Two hinges 241 mm apart carry the 7 kg door of an indoor benchtop vacuum chamber, and this part is the half of each hinge that stays on the chamber (300 a year). From the pin's axis with the door shut, which lies in the plane of the door seal, the chamber flange's edge is 5 mm to the side and 16 mm deep, with M4 threads 9 mm behind the axis at heights 0 and ±17 mm; the 4 mm pin has clips 51.2 mm apart, and the door's half turns on it with a knuckle 25 mm long, reaching 4.7 mm from the axis, on a 0.8 mm washer. The free seal holds the door 1.2 mm forward until air presses it home, and the door, whose leaf face lies 1.5 mm from the axis and, above and below the knuckle, starts 5 mm in front of it, must open at least 120 degrees and then stop against 30 N at the handle, 370 mm from the pin.

The leaf has to hold the pin, let it follow the seal, and stop the door. I mill it from 7075-T6 and anodise it, as 300 a year do not repay a die.

A plate 3.5 mm thick and 51 mm long lies on the flange's edge. Its 26 mm notch takes knuckle and washer with 0.2 mm to spare. The pin runs in slots of 4.1 x 5.5 mm, which let it move 1.4 mm forward, so the hinge does not tilt the door on its seal.

Two buttresses, 4.5 mm wide at the leaf's ends, meet the door's leaf flat at about 135 degrees. The push gives 30 x 370 = 11,100 N mm. At a mean 7.4 mm from the pin that is 1,500 N, or 375 N on each of four buttresses, and 375 / (4.8 x 4.5) = 17 MPa. They start 21 mm from the middle, just clear of the M4 button heads.

The stop's force also pushes the pin forward, and it slides 1.4 mm to the front of its slots. The buttresses' stop faces are therefore set for the pin in that place. Set 1.4 mm further back, for the pin at the rear, they would let the door's leaf turn on to about 137 degrees and catch the buttresses with its inner edge, only 2.65 mm from the pin: 11,100 / 2.65 = 4,200 N, or 1,050 N on each, which dents the edges. As they are, the door touches them at 123 degrees or later, and beds flat at 135 with the pin at the front of its slots, where the 17 MPa holds.

The pin's slide also brings the door leaf's own screws closer. Their M4 cap heads are 7 mm wide and sit 9 mm from the pin, so they come within 9 - 3.5 = 5.5 mm of it. At 135 degrees the slide takes 1.4 x 0.71 = 1.0 mm of that, which leaves 4.5 mm from the slots' rear position, where the knuckles' round corner would reach 4.7 mm and hold the door off its stop. A 3.5 mm bevel takes that corner back to 3.9 mm, 0.6 mm clear of the heads.

The model, in build123d:

```python
"""Flange leaf."""

import math
from build123d import *

X, Y, Z = Vector(1, 0, 0), Vector(0, 1, 0), Vector(0, 0, 1)
ADD, CUT = Mode.ADD, Mode.SUBTRACT
STANDING = (Align.CENTER, Align.CENTER, Align.MIN)
CLOSE_HOLE = {3: 3.2, 4: 4.3}
HINGE_OFF = 5
HINGE_LONG = 51
HINGE_HOLES = (-17, 0, 17)
DOOR_SWING = 135
LEAF_T = 3.5
LEAF_W = 15
LEAF_HOLE = 9
LEAF_NOTCH = 5
KNUCKLE_D, KNUCKLE_R, KNUCKLE_GAP = 9, 4, 26
KNUCKLE_BEVEL = 3.5
PIN_SLOT = 4.1
HINGE_FLOAT = 1.4
LEAF_FACE = HINGE_OFF - LEAF_T
BUTTRESS_W, BUTTRESS_HIGH, BUTTRESS_BACK = 4.5, 8, 6.5


def at(point, way=Z, across=None):
    """A place whose z lies along way, and whose x along across."""
    return Location(Plane(origin=point, x_dir=across or (Y if abs(way.X) > 0.9 else X), z_dir=way))


def block(xs, ys, zs, mode=ADD):
    with Locations(tuple(sum(v) / 2 for v in (xs, ys, zs))):
        Box(*(abs(v[1] - v[0]) for v in (xs, ys, zs)), mode=mode)


def span(size, middle=0):
    return middle - size / 2, middle + size / 2


def rods(d, places, way, length, mode=ADD):
    with Locations(*(at(p, way) for p in places)):
        Cylinder(d / 2, length, align=STANDING, mode=mode)


def holes(d, places, way, depth):
    rods(d, places, way, depth, CUT)


def pads(w, h, r, places, way, length, mode=ADD):
    """Round-cornered prisms, w along x (along y where way is x)."""
    with BuildSketch(*(Plane(at(p, way)) for p in places)) as outline:
        if 2 * r >= min(w, h):
            SlotOverall(max(w, h), min(w, h), rotation=90 * (h > w))
        else:
            RectangleRounded(w, h, r)
    extrude(outline.sketch, length, dir=way, mode=mode)


def slots(size, places, way, depth):
    pads(*size, min(size) / 2, places, way, depth, CUT)


def leaf(way, notches):
    """A hinge leaf that lies toward way in y, notched for its mate's knuckles; the pin is the z axis."""
    side, edge = way * KNUCKLE_D / 2, way * LEAF_W
    with BuildSketch() as section:
        RectangleRounded(KNUCKLE_D, KNUCKLE_D, KNUCKLE_R)
        Polygon(*[(0, 0), (HINGE_OFF, 0), (HINGE_OFF, edge), (LEAF_FACE, edge), (LEAF_FACE, side), (0, side)][::way], align=None)
    extrude(section.sketch, HINGE_LONG / 2, both=True)
    for zs in notches:
        block(span(2 * HINGE_OFF), span(2 * LEAF_NOTCH), zs, CUT)
    holes(CLOSE_HOLE[4], [(LEAF_FACE, way * LEAF_HOLE, z) for z in HINGE_HOLES], X, LEAF_T)


def on_stop(x):
    """A point of the plane in which the door leaf's face lies when the door is wide open, and its pin at the front of the slots."""
    swing = math.radians(DOOR_SWING)
    return x, (x * math.cos(swing) - LEAF_FACE) / math.sin(swing) - HINGE_FLOAT


with BuildPart() as half:
    leaf(1, [span(KNUCKLE_GAP)])
    with BuildSketch():  # a bevel clears the screw heads in the door's leaf when the door is wide open
        Polygon((-KNUCKLE_D / 2, KNUCKLE_D / 2), (-KNUCKLE_D / 2, KNUCKLE_D / 2 - KNUCKLE_BEVEL), (KNUCKLE_BEVEL - KNUCKLE_D / 2, KNUCKLE_D / 2), align=None)
    extrude(amount=HINGE_LONG / 2, both=True, mode=CUT)
    with BuildSketch(*(Plane.XY.offset(z) for z in span(HINGE_LONG - BUTTRESS_W))):  # buttresses stop the door
        Polygon((-KNUCKLE_D / 2, 0), (LEAF_FACE, 0), (LEAF_FACE, LEAF_W), (BUTTRESS_BACK - BUTTRESS_HIGH, LEAF_W), (-BUTTRESS_HIGH, LEAF_W - BUTTRESS_BACK),
                on_stop(-BUTTRESS_HIGH), on_stop(-KNUCKLE_D / 2), align=None)
    extrude(amount=BUTTRESS_W / 2, both=True)
    # the pin floats, so that the door settles flat on its seal
    slots((PIN_SLOT, PIN_SLOT + HINGE_FLOAT), [(0, -HINGE_FLOAT / 2, -HINGE_LONG / 2)], Z, HINGE_LONG)

result = half.part
```
